- Carries two rollers in the forked end of a gripper's piston rod, and so drives both jaws.
- The rod is 13.94 mm across. Its fork has a 9 mm slot on the centreline and a 3.0 mm cross hole.
- On one side the hole has a flat seat, 5.5 mm across, 6.0 mm from the rod's axis.
- The rollers have 3.0 mm bores and are loaded 2.25 mm either side of the axis, with up to 81 N each. They rock to and fro 120 times a minute.
- The rod works inside a round space of 26 mm diameter, which the pin must not touch.
- It is fitted after the rollers, from the seat's side, and must come out again for service.
- Yearly need: 2,000.

Bending settles the material. Each cheek supports the pin about 5.5 mm from the axis, so the moment is 81 x (5.5 - 2.25) = 263 N·mm. On a 2.97 mm pin that gives about 100 MPa. Hardened C45 carries this easily and resists the rollers' wear. The pin is turned, hardened and ground, with 0.03 mm of play in the bores.

It has to come out, so it isn't pressed in. A 5 mm head, 1 mm thick, lies in the seat and stands less than 0.5 mm out of the rod. At the other end an E-ring holds it, in a groove of 1.9 mm diameter cut 13.15 mm from the head. That leaves about 0.2 mm of end play, so the ring clears the rod as it snaps on.

A 1 mm tail beyond the groove backs the ring. It ends 8.7 mm from the rod's axis, well inside the 13 mm available.

CAD program (build123d, mm):

```python
"""Centre pin, head down. The head meets the rod's seat at z = 0, so the rod's axis crosses the pin at z = 6."""

from build123d import *

PIN_PLAY = 0.03
PIN_CHAMFER = 0.3
ROD_D = 14
CENTRE_PIN_D = 3
PIN_HEAD_D = 5
PIN_HEAD_T = 1
PIN_SEAT_Y = 6
CLIP_GROOVE_D = 1.9
CLIP_GROOVE_W = 0.55
PIN_TAIL = 1
PIN_END_PLAY = 0.15
ON_FLOOR = (Align.CENTER, Align.CENTER, Align.MIN)
HANGING = (Align.CENTER, Align.CENTER, Align.MAX)
PIN_GRIP = PIN_SEAT_Y + ROD_D / 2 + PIN_END_PLAY
PIN_L = PIN_GRIP + CLIP_GROOVE_W + PIN_TAIL


def annulus(inner, outer, z, width):
    """A plain ring about the z axis, from z up: the room of a turned groove."""
    with BuildPart(mode=Mode.PRIVATE) as ring:
        with BuildSketch(Plane.XY.offset(z)):
            Circle(outer / 2)
            Circle(inner / 2, mode=Mode.SUBTRACT)
        extrude(amount=width)
    return ring.part


def rims(builder, d, *heights):
    """The circular edges of one diameter at these heights."""
    return [e for e in builder.edges().filter_by(GeomType.CIRCLE)
            if abs(e.radius - d / 2) < 1e-3 and any(abs(e.arc_center.Z - z) < 1e-3 for z in heights)]


with BuildPart() as pin:
    Cylinder(PIN_HEAD_D / 2, PIN_HEAD_T, align=HANGING)
    Cylinder((CENTRE_PIN_D - PIN_PLAY) / 2, PIN_L, align=ON_FLOOR)
    chamfer(rims(pin, CENTRE_PIN_D - PIN_PLAY, PIN_L) + rims(pin, PIN_HEAD_D, -PIN_HEAD_T), PIN_CHAMFER)
    add(annulus(CLIP_GROOVE_D, PIN_HEAD_D, PIN_GRIP, CLIP_GROOVE_W), mode=Mode.SUBTRACT)

result = pin.part
```
